Guests send a waiter robot away by touching a lit switch beside its trays. The switch needs a housing on the tray's steel bracket.

Datum: the middle of the housing's seat on the bracket (mm).

- Bracket: flat sheet, 2 thick, with 3.4 holes 30 above and below the datum. Screws come from behind.
- Lead: through a 13 hole in the sheet, 16 below the datum, with a rubber bush that also passes through the housing's floor.
- Switch: front plate 46 x 76, corner radius 3.5, which closes the housing and is glued to its rim. Its body behind is 39 wide, 53 high and 13 deep, centred.
- Stand-off from the bracket: 30 at most, without the switch.
- Load: a push of 50 N on the switch.
- Wiped daily; no screws on the guest's side.
- 400 a year.

An open box with its mouth toward the guest is closed by the switch itself and screwed on from behind, so no fastener shows on the guest's side. Moulded in white ABS it needs no painting. Its shape parts at the rim, so a plain two-part mould will do.

The walls are 2 mm with 1 degree of draft, and the rim matches the switch's 46 x 76 plate. Two bosses, 8.8 mm across and 8.5 mm high, take heat-set M3 inserts from the back; their holes are 7 mm deep, so the boss stays closed on top.

The bosses reach slightly under the switch's body, and this sets the depth. At 22 mm deep the body ends 9 mm above the seat, which clears them by 0.5 mm. A 13 mm hole in the floor, 16 mm below the middle, takes the lead's bush.

The model, in build123d:

```python
"""Exit switch box. Its seat on the bracket lies on z = 0; y points up, z toward the guest."""

from build123d import *

CUT = Mode.SUBTRACT
SIDES = (1, -1)  # above, below the middle
DRAFT = 1  # on moulded walls


def rod(d, start, end, plane=Plane.XY, mode=Mode.ADD):
    """A cylinder along the plane's normal between two heights."""
    add(Solid.make_cylinder(d / 2, abs(end - start), plane.offset(min(start, end))), mode=mode)


def across(x=0, y=0, z=0, way=(1, 0, 0)):
    return Plane((x, y, z), z_dir=way)


def insert_pin(thread, deep, at=(0, 0)):
    """The mould's pin for a heat-set insert, up from z = 0; it tapers from the insert's size."""
    return Solid.make_cone((thread + 1) / 2, (thread + 1) / 2 - deep * 0.01, deep, Plane((*at, 0)))


INSERT_DEEP = 7
EXIT_W, EXIT_H, EXIT_DEEP, EXIT_WALL, EXIT_SCREW, EXIT_LEAD, EXIT_LEAD_D = 46, 76, 22, 2, 30, -16, 13
EXIT_BOSSES = [(0, side * EXIT_SCREW) for side in SIDES]


def exit_box_room(inward):
    """The box's outside as a solid, or the room a wall further in."""
    with BuildPart() as room:
        with BuildSketch(Plane.XY.offset(EXIT_DEEP)):
            RectangleRounded(EXIT_W - 2 * inward, EXIT_H - 2 * inward, 3.5 - inward)
        extrude(amount=inward - EXIT_DEEP, taper=DRAFT)
    return room.part


with BuildPart() as box:
    add(exit_box_room(0))
    add(exit_box_room(EXIT_WALL), mode=CUT)
    with BuildSketch():
        with Locations(*EXIT_BOSSES):
            Circle(4.4)
    extrude(amount=INSERT_DEEP + 1.5, taper=DRAFT)
    rod(EXIT_LEAD_D, 0, EXIT_WALL, across(0, EXIT_LEAD, 0, (0, 0, 1)), CUT)
    for place in EXIT_BOSSES:
        add(insert_pin(3, INSERT_DEEP, place), mode=CUT)

result = box.part
```
